A soft layer glued on a drone's flat electronics deck, to bed a radio and cover the free surface round it. Datum: deck centre, x right, y rearward.

- The deck is 216 × 212 mm. Its screw heads, 5.5 mm across, stand at (±100, ±92) and (±33, 100) and stay uncovered.
- The radio, 78 × 38 mm and 24 g, is glued on top, centred on (0, −68).
- Its leads rise through a deck slot 10 × 32 mm, centred on (−49, −68).
- A floating tray, 122 × 52 mm, centred on (0, −10), must not touch the pad. Its dampers seat on the bare deck.
- A deck window 84 × 16 mm, centred on (0, 26), stays open.
- 40 a year, no tooling.

Foam sheet, 1 mm thick, is enough to bed a 24 g radio and hardly raises it. At 40 a year a cutting die would not pay, so a laser cuts the outline and all openings in one pass.

The pad is 182 × 176 mm. It ends at x = 91 and y = 88, which is inside every screw head, so the deck comes off without peeling the pad. One central opening, 126 × 78 mm, does two jobs: it clears the floating tray by 2 mm at the sides and 3 mm in front, and it leaves the deck's lead window open behind. A single large hole is also easier to lay down straight than several narrow strips. The radio's slot repeats the deck's at 10 × 32 mm. Four 4 mm holes stand at (±72, ±56).

CAD program (build123d, mm):

```python
"""Deck pad."""

from build123d import *

PAD, PAD_CUT, PAD_T = (182, 176), (126, 78), 1
PAD_HOLES, PAD_HOLE_D = (72, 56), 4
RADIO_Y = -68
RADIO_SLOT = (-49, RADIO_Y, 10, 32)


def four(x, y):
    return [(x, y), (-x, y), (-x, -y), (x, -y)]


def holes(points, d):
    with Locations(*points):
        Circle(d / 2, mode=Mode.SUBTRACT)


def windows(points, width, length, radius=6):
    with Locations(*points):
        RectangleRounded(width, length, radius, mode=Mode.SUBTRACT)


with BuildPart() as part:
    with BuildSketch():
        RectangleRounded(*PAD, 8)
        windows([(0, 0)], *PAD_CUT, 4)
        windows([RADIO_SLOT[:2]], *RADIO_SLOT[2:], 3)
        holes(four(*PAD_HOLES), PAD_HOLE_D)
    extrude(amount=PAD_T)

result = part.part
```
